On our glass lifter the chassis slides sideways on its fixed front axle, pushed by a hydraulic cylinder. Please design the arm that ties the cylinder's rod to the axle. Take the axle's centre line as datum.

- Axle: 50 mm diameter, with a vertical 12.5 mm cross hole at the arm's middle.
- Rod: 22 mm diameter, parallel to the axle, 100 mm above it. It ends in a 16 mm stud, 64 mm long from its shoulder, with M16 x 1.5 on the last 30 mm.
- Thrust along the axle: up to 20 kN pushing and 14 kN pulling.
- The axle has 0.3 mm of play in its bushes and bows under load. The rod must not be bent by that.
- Room: the floor plate ends 60 mm behind the datum, and a cover lies 180 mm above it.

It sits outdoors behind the cover. We need 120 a year. Our laser stops at 25 mm.

The thrust acts 100 mm off the axle, so the arm has to hand over 20 kN x 0.1 m = 2 kN m as well as the push. A long, close bore takes the moment: 40 mm of S355 plate, bored to 50.05 mm, with a 1 mm lead-in on one side. The plate is too thick for the laser, so it is plasma cut and then bored.

Beside the bore, 20 mm of steel is left on each side. If those two webs took the whole moment they would see 188 MPa, so 90 mm of width is enough. Above the axle the arm tapers to 44 mm.

The stud gets an 18 mm hole. It floats by 1 mm all round, and the rod carries thrust only, as long as its locknut is left 0.2 mm short of the arm. Drawn tight, the nut would clamp the arm to the rod's shoulder, and the axle would bend the rod. An M12 screw enters from the foot, crosses the axle and threads into the arm above it. It keeps the arm in place along the axle, and so carries the push: 10 kN in each of two shear planes, or 119 MPa on the thread's 84 mm², which an 8.8 screw takes easily.

CAD program (FreeCAD, mm):

```python
"""Shift arm."""

import math
import FreeCAD as App
import Part
from FreeCAD import Vector

TYRE_D = 380
AXLE_Z = TYRE_D / 2
AXLE_D = 50
SHIFT_Z = 290
SHIFT_ARM_T = 40
SHIFT_ARM_W = 90
SHIFT_ARM_FOOT = 42
SHIFT_BORE = AXLE_D + 0.05
SHIFT_LEAD_IN = 1
SHIFT_HOLE = 18
PITCH = {3: 0.5, 4: 0.7, 5: 0.8, 6: 1, 8: 1.25, 10: 1.5, 12: 1.75, 16: 2, 20: 2.5}
Y = Vector(0, 1, 0)


def tan(a):
    return math.tan(math.radians(a))


def tapped(m, depth, at, way):
    """A blind tapped hole, with the tapping drill's run-out and point."""
    core, end = (m - PITCH[m]) / 2, depth + 3 * PITCH[m]
    thread = Part.makeCylinder(m / 2, depth, at, way)
    drill = Part.makeCylinder(core, end, at, way)
    point = Part.makeCone(core, 0, core * tan(31), at + way * end, way)
    return thread.multiFuse([drill, point]).removeSplitter()


def make_shift_arm():
    """Its bore hands the moment of the cylinder's offset thrust to the axle. Drawn lying flat: z is the axle's centre line, and y points up."""
    rise, half = SHIFT_Z - AXLE_Z, SHIFT_ARM_W / 2
    top = rise + 22
    corners = [(-half, -SHIFT_ARM_FOOT), (half, -SHIFT_ARM_FOOT), (half, 40), (22, top), (-22, top), (-half, 40)]
    outline = Part.makePolygon([Vector(x, y, 0) for x, y in corners + corners[:1]])
    arm = Part.Face(outline).extrude(Vector(0, 0, SHIFT_ARM_T))

    # upright edges at the foot and at the top
    ends = [
        e for e in arm.Edges
        if e.BoundBox.ZLength > SHIFT_ARM_T / 2
        and (e.CenterOfMass.y < 1 - SHIFT_ARM_FOOT or e.CenterOfMass.y > top - 1)
    ]
    arm = arm.makeFillet(15, ends)

    bore = Part.makeCylinder(SHIFT_BORE / 2, SHIFT_ARM_T + 2, Vector(0, 0, -1))
    lead_in = Part.makeCone(SHIFT_BORE / 2, SHIFT_BORE / 2 + SHIFT_LEAD_IN, SHIFT_LEAD_IN, Vector(0, 0, SHIFT_ARM_T - SHIFT_LEAD_IN))
    hole = Part.makeCylinder(SHIFT_HOLE / 2, SHIFT_ARM_T + 2, Vector(0, rise, -1))
    rod = Part.makeCylinder(12.5 / 2, SHIFT_ARM_FOOT, Vector(0, -SHIFT_ARM_FOOT, SHIFT_ARM_T / 2), Y)
    thread = tapped(12, 52, Vector(0, 0, SHIFT_ARM_T / 2), Y)
    for tool in (bore, lead_in, hole, rod, thread):
        arm = arm.cut(tool)
    return arm


result = make_shift_arm()
Part.show(result)
```
